Design the link between a toy's mainspring, its winding shaft and its first gear. It must drive the gear one way and click freely the other way, while the child winds.

Distances run along the shaft from the inner face of the case wall, at 0. Seen from the 0 side, the child winds clockwise.
- 0 to 5.05: the spring. Its innermost coil is 5.0 mm inside; the 0.1 × 4.8 mm strip ends in a hook turned inward to radius 1.76. The spring is pushed on from the 0 side.
- 5.05 to 6.05: a fixed plate with a 5.3 mm hole.
- 6.2 to 7.6: a recess in the gear with 12 saw teeth, tips at radius 4.4, roots at 4.75, driving faces radial.
- Shaft: 2.0 mm steel, with a knurled collar 3.0 mm in diameter from 5.3 to 7.5.

Loads: 10 N mm from the spring; 80 N mm when a child forces the knob backward; a 70 N pull on the shaft toward 0, to be passed to the wall.

Yearly need: 50,000.

Clicking needs a springy plastic and the shaft needs a tough one, so this is PA6, injection moulded in one piece.

Two opposite pawls balance each other on the shaft. Each is a straight strut, 0.65 × 1.3 mm, whose line passes 3.2 mm from the axis. It bends to click, but drives end-on: 80 N mm puts 12.5 N on each, or 15 MPa before bending. A curved pawl would buckle sooner.

Only the collar's seat is a press fit. It lies in a closed ring with 0.8 mm of wall, clear of the notch; the rest of the bore slips on the shaft. The collar stands on a shoulder, so the 70 N go straight down the barrel, whose end waits 0.1 mm from the wall.

The hook's notch is open at the end from which the spring comes. Its floor leaves 0.6 mm over the bore. That floor is flat and runs out to the barrel's surface, so when the hub is turned backward it lifts the hook out without bending it.

CAD program (CadQuery, mm):

```python
"""Spring hub. Its z = 0 lies at 6.2 in the brief's distances, and z runs the same way as they do."""

import math
import cadquery as cq

LIGHT_PRESS = 0.05  # the shaft's knurled collar is this much larger than its seat; a shoulder takes the pull
SLIP = 0.05  # gap all round the shaft, where the hub is only pushed on
WALL = 1
RATCHET_TEETH = 12
RATCHET_ROOT_R = 4.75
RATCHET_TIP_R = 4.4
PAWL_OFFSET, PAWL_T, PAWL_W, PAWL_BACK = 3.2, 0.65, 1.3, 2.2  # a straight strut: its line off the axis, its section, and its root behind the axis
PAWL_TIP, SPOKE_R, SPOKE_END, NECK_D = 42, 4.2, 185, 4.6
SPOKE_FLAT = 3.6  # from the axis; the gate's vestige stands on this flat, clear of the ratchet
STRIP_T, STRIP_W = 0.1, 4.8
HOOK_R, INNER_HOOK = 0.45, 0.4
HUB_D = 5
SHAFT_D = 2
SHAFT_COLLAR_D, SHAFT_COLLAR_L = 3, 2.2


def polar(r, angle):
    return r * math.cos(math.radians(angle)), r * math.sin(math.radians(angle))


SPRING_ROOM = STRIP_W + 0.25
HUB_L = SPRING_ROOM + WALL + 0.05  # a pull on the shaft lands the barrel on the case wall before the pawls reach the fixed plate

ON_HUB = HUB_D / 2 + STRIP_T / 2 + 0.01
SPRING_START = (-HOOK_R, ON_HUB - HOOK_R - INNER_HOOK)


def ratchet_outline():
    """Saw teeth with radial faces; a pawl's tip seats in the corner between face and ramp."""
    pitch = 360 / RATCHET_TEETH
    tooth = (RATCHET_TIP_R, 0), (RATCHET_ROOT_R, 0), (RATCHET_TIP_R, pitch - 3)
    points = [polar(r, PAWL_TIP + k * pitch + a) for k in range(RATCHET_TEETH) for r, a in tooth]
    return cq.Workplane("XY").polyline(points).close()


def make_spring_hub():
    """Takes the spring's inner hook, and drives the main gear by two straight pawls. They bend only to click,
    and bear the spring, or a knob that is turned backward, as struts"""
    inner, outer, hook = PAWL_OFFSET - PAWL_T / 2, PAWL_OFFSET + PAWL_T / 2, HOOK_R - STRIP_T / 2 - 0.02
    floor = SPRING_START[1] - 0.05
    spoke_start = 180 - math.degrees(math.asin(outer / SPOKE_R))
    pawl = (
        cq.Workplane("XY")
        .polyline([
            polar(SPOKE_R, SPOKE_END),
            (0, 0),
            (0.7 - PAWL_BACK, inner - 1.2),
            (-PAWL_BACK, inner),
            (inner / math.tan(math.radians(PAWL_TIP)), inner),
            polar(outer / math.sin(math.radians(PAWL_TIP)), PAWL_TIP),
            polar(SPOKE_R, spoke_start),
        ])
        .threePointArc(polar(SPOKE_R, (spoke_start + SPOKE_END) / 2), polar(SPOKE_R, SPOKE_END))
        .close()
        .extrude(PAWL_W)
        .edges("|Z")
        .edges(cq.selectors.NearestToPointSelector((-PAWL_BACK, inner, PAWL_W / 2)))
        .fillet(0.15)
        .intersect(ratchet_outline().extrude(PAWL_W))
        .intersect(
            cq.Workplane("XY", origin=(-SPOKE_FLAT, 0, 0))
            .box(3 * SPOKE_FLAT, 3 * SPOKE_FLAT, PAWL_W, centered=(False, True, False))
        )
    )
    # notch for the hook; turned backward, its floor lifts the hook out unbent
    notch = (
        cq.Workplane("XY", origin=(0, 0, -HUB_L))
        .polyline([
            (-HUB_D, floor),
            (-hook, floor),
            (-hook, ON_HUB - HOOK_R),
            (0.5 - hook, ON_HUB - HOOK_R + 0.5),
            (-HUB_D, ON_HUB - HOOK_R + 0.5),
        ])
        .close()
        .extrude(SPRING_ROOM)
    )
    return (
        cq.Workplane("XY")
        .circle(HUB_D / 2)
        .extrude(-HUB_L)
        .faces("<Z")
        .edges()
        .chamfer(0.5)
        .union(cq.Workplane("XY").circle(NECK_D / 2).extrude(PAWL_W))
        .union(pawl)
        .union(pawl.rotate((0, 0, 0), (0, 0, 1), 180))
        # only the seat for the shaft's collar is tight, and it is a closed ring
        .faces(">Z")
        .workplane(origin=(0, 0, PAWL_W))
        .cskHole(SHAFT_COLLAR_D - LIGHT_PRESS, SHAFT_COLLAR_D + 0.4, 90, depth=SHAFT_COLLAR_L)
        .faces(">Z")
        .workplane(origin=(0, 0, PAWL_W))
        .hole(SHAFT_D + 2 * SLIP)
        .cut(notch)
    )


result = make_spring_hub()
```
